When shelves are taught, a slot sensor on the teaching jig has to detect the tip of a stocker's fork. This calls for a vane under the right tine. Datum is the tine's outer front corner on its underside; the tine is 18 mm wide. The sensor's slot is 5 high, centred 1 below the datum and 25 inward from it, and the vane must enter it by at least 5 ahead of the tine. Nothing may hang more than 11 below the tine. The tip may be knocked against a shelf. One per machine, 24 a year.

A vane at the very tip will be knocked sooner or later, so it is stainless spring steel 301, which gives and comes back where soft sheet would stay bent. At 1.5 thick it lies from 0 to 1.5 below the tine, well inside the 5 mm slot.

The shape is flat and cut by laser, then deburred and painted. It covers the tine's 18 × 18 end and runs on inward to 36. From there a nose 22 wide, centred 25 from the outer face, stands 9 ahead of the tine, which gives the sensor 4 more than it needs.

Two M3×6 button screws, 8 apart, stop it from turning and hold in the steel over 4.5. Their heads bring the depth to 3.2 of the 11 allowed.

The model, in FreeCAD:

```python
"""Tip flag."""

import FreeCAD as App
import Part
from FreeCAD import Vector

CLEARANCE = {3: 3.4}
TIP_FLAG = [(0, 0), (0, 18), (-36, 18, 2), (-36, -9, 2), (-14, -9, 2), (-14, 0)]
FLAG_T = 1.5
TIP_FLAG_SCREWS = [(-13, 13), (-5, 13)]


def slab(start, end, corners):
    """A plate through corners (x, y) or (x, y, radius)."""
    points = [Vector(corner[0], corner[1], start) for corner in corners]
    face = Part.Face(Part.makePolygon(points + points[:1]))
    body = face.extrude(Vector(0, 0, end - start))
    for x, y, radius in (corner for corner in corners if len(corner) == 3):
        middle = Vector(x, y, (start + end) / 2)
        edges = [e for e in body.Edges if e.CenterOfMass.distanceToPoint(middle) < 0.001]
        body = body.makeFillet(radius, edges)
    return body


def clear(d, points, grip):
    """Clearance holes for a row of screws."""
    r = CLEARANCE[d] / 2
    return [Part.makeCylinder(r, grip + 1, Vector(x, y, -grip - 0.5)) for x, y in points]


def make_tip_flag():
    part = slab(-FLAG_T, 0, TIP_FLAG)
    for hole in clear(3, TIP_FLAG_SCREWS, FLAG_T):
        part = part.cut(hole)
    return part


result = make_tip_flag()
Part.show(result)
```
